Closes each end of a covered robot track and anchors the sliding covers; 200 a year. Heights are from the floor, widths from the middle.
- Bolts to a frame: M12 threads 146 mm out, at heights 310.5 and 565.5. The frame reaches 200 mm out between heights 230 and 450, and 170 mm elsewhere.
- Covers end here: 190 mm out, top at 730, held by M4 screws 55 and 168 mm out at height 714.
- A panel behind it, 210 x 164 mm, is centred at height 237 with M5 screws on 186 x 140 mm. Its sockets spread 74 mm out, between heights 186 and 272, and stand 12 mm proud.
- An earth terminal, 56 x 30 mm, centred 38 mm out at height 130, must be reachable.
- People and trolleys pass close by.

Passing trolleys call for a stiff, smooth face. A 12 mm S235 plate takes countersunk M12 heads flush and brings its face level with the sockets, so nothing sticks out of the panel while it is unplugged. Once connected, the plugs and their cables, 380 V motor power among them, do stand out where a trolley can hit them, and a flat plate cannot guard them. So the designer of the robot cell is asked for a U-shaped steel guard, 400 mm wide and 400 mm high, bolted to the floor before the track is used. Its front stands 300 mm in front of the plugged end, and its sides run back to 50 mm from the plate, a gap that lets the cables out. A hoop in front alone would let a trolley's corner 150 mm in from the side, to 50 mm from the middle, while the sockets spread 74 mm. The guard is open above, so the sockets and the earth terminal stay in reach.

The outline is 400 mm wide from height 230 to 780, which hides the frame's widest part and the covers. Below that it narrows to 350 mm.

One window, 160 x 215 mm, opens both the sockets and the earth terminal. It runs from height 80 to 295 and 80 mm either side of the middle. The panel is screwed on from behind into M5 threads 6.5 mm deep, which stay blind so that they do not show in front. Four countersunk M4 holes hold the covers.

Outline and window are laser cut; the screw holes follow in a jig. A 1 mm chamfer breaks the outline on both faces and the window in front before the plate is painted: left square, the cut edges are too sharp where people brush past and reach in. The same plate serves both ends, with a blank panel at one.

The model, in CadQuery:

```python
"""End plate, lying on its back: x runs across from the middle, y up from the floor, z out from the back face."""

import cadquery as cq

EAR_HALF, EAR_Z0 = 200, 230
END_T, END_Z0, END_Z1, END_LOW_HALF = 12, 20, 780, 175
WINDOW_W, WINDOW_Z0, WINDOW_Z1, WINDOW_R = 160, 80, 295, 8
END_CHAMFER = 1  # on the laser-cut edges that people touch
PANEL_Z = 237
PANEL_SCREWS = (186, 140)
COVER_SCREW_Y, COVER_SCREW_Z = (-168, -55, 55, 168), 714
CLEAR = {4: 4.5, 12: 13.5}
M5_PITCH = 0.8
SUNK_HEAD = 2.24


def mirrored(half):
    """The corners of an outline that is symmetric about the upright axis, from its right half."""
    return half + [(-u, v) for u, v in reversed(half)]


window = (
    cq.Workplane("XY", origin=(0, (WINDOW_Z0 + WINDOW_Z1) / 2, 0))
    .rect(WINDOW_W, WINDOW_Z1 - WINDOW_Z0)
    .extrude(END_T)
    .edges("|Z").fillet(WINDOW_R)
)
window_front = cq.selectors.BoxSelector(
    (-WINDOW_W / 2 - 1, WINDOW_Z0 - 1, END_T - 1), (WINDOW_W / 2 + 1, WINDOW_Z1 + 1, END_T + 1)
)

# outline on both faces, window in front
part = (
    cq.Workplane("XY")
    .polyline(mirrored([(END_LOW_HALF, END_Z0), (END_LOW_HALF, EAR_Z0), (EAR_HALF, EAR_Z0), (EAR_HALF, END_Z1)]))
    .close()
    .extrude(END_T)
    .edges("|Z").fillet(3)
    .faces("<Z or >Z").edges().chamfer(END_CHAMFER)
    .cut(window)
    .faces(">Z").edges(window_front).chamfer(END_CHAMFER)
)

# frame and cover screws, sunk in the front
part = (
    part.faces(">Z").workplane(origin=(0, 438, END_T))
    .rarray(292, 255, 2, 2)
    .cskHole(CLEAR[12], SUNK_HEAD * 12, 90)
    .faces(">Z").workplane(origin=(0, 0, END_T))
    .pushPoints([(y, COVER_SCREW_Z) for y in COVER_SCREW_Y])
    .cskHole(CLEAR[4], SUNK_HEAD * 4, 90)
)

# blind M5 threads for the panel, from the back
panel_plane = cq.Workplane("XY", origin=(0, PANEL_Z, 0))
part = (
    part.copyWorkplane(panel_plane)
    .rarray(*PANEL_SCREWS, 2, 2)
    .circle(5 / 2)
    .cutBlind(6.5)
    .copyWorkplane(panel_plane)
    .rarray(*PANEL_SCREWS, 2, 2)
    .circle(round(5 - M5_PITCH, 1) / 2)
    .cutBlind(6.5 + 3 * M5_PITCH)
)

result = part
```
